Driverless truck, front cover: a light strip with a separate dot above it shows from across the hall what the truck is doing. This part fills both openings and spreads the light of the LEDs behind.

- Datum: x = 0 on the cover's inner face, positive outward; z = 0 at the lower end of the strip's opening.
- The cover is 3 mm ABS. Both openings are 24 mm wide with round ends, from z = 0 to 396 and from z = 458 to 508.
- Outside, the openings lie in a recess 7 mm deep; stay below its rim, at x = 10.
- Behind the cover, ribs leave a way 50 mm wide and 10 mm deep for lens and LEDs.
- One self-adhesive LED strip, 12 mm wide, 5 mm thick and 508 mm long, serves both lights.
- It must sit firmly without screws showing. 300 a year, indoors.

One LED strip feeds both lights, so one lens can fill both openings and keep them in line. I rout it from opal acrylic sheet, which spreads the light by itself; at 300 a year a mould would not pay.

The back is a flange 40 × 528 mm and 3 mm thick. It overlaps the openings all round, gives the glue its area and the LED strip a flat seat. With the strip it takes up 8 of the 10 mm behind the cover.

Two raised pads, 23 mm wide and 395 and 49 mm long, stand 7 mm off the flange. They leave 0.5 mm all round in their openings, so the lens drops in without forcing. With 0.1 mm of glue under the flange they end 3.9 mm proud of the recess's floor, and 3.1 mm below its rim.

The model, in FreeCAD:

```python
"""Light lens, drawn where it sits on the truck: the brief's x = 0 is x = 334 here, and its z = 0 is z = 518."""

import FreeCAD as App
import Part
from FreeCAD import Vector

COVER_FRONT = 344
COVER_T = 3
RECESS = 7
STRIP_Z = (518, 914)
DOT_Z = (976, 1026)
LIGHT_W = 24
GLUE = 0.1

RECESS_X = COVER_FRONT - RECESS


def light_slot(x, z0, z1, w):
    r = w / 2
    low, high = z0 + LIGHT_W / 2, z1 - LIGHT_W / 2
    a, b = Vector(x, -r, low), Vector(x, r, low)
    c, d = Vector(x, r, high), Vector(x, -r, high)
    return Part.Face(Part.Wire([
        Part.Arc(a, Vector(x, 0, low - r), b).toShape(),
        Part.LineSegment(b, c).toShape(),
        Part.Arc(c, Vector(x, 0, high + r), d).toShape(),
        Part.LineSegment(d, a).toShape(),
    ]))


LENS_BACK, LENS_FLANGE = RECESS_X - COVER_T - GLUE - 3, 3

z0, z1 = STRIP_Z[0] - 10, DOT_Z[1] + 10
lens = Part.makeBox(LENS_FLANGE, 40, z1 - z0, Vector(LENS_BACK, -20, z0))
lens = lens.makeFillet(6, [e for e in lens.Edges if abs(e.Length - LENS_FLANGE) < 1e-4])
for span in (STRIP_Z, DOT_Z):
    slot = light_slot(LENS_BACK + LENS_FLANGE, *span, LIGHT_W - 1)
    lens = lens.fuse(slot.extrude(Vector(7, 0, 0)))

result = lens.removeSplitter()
Part.show(result)
```
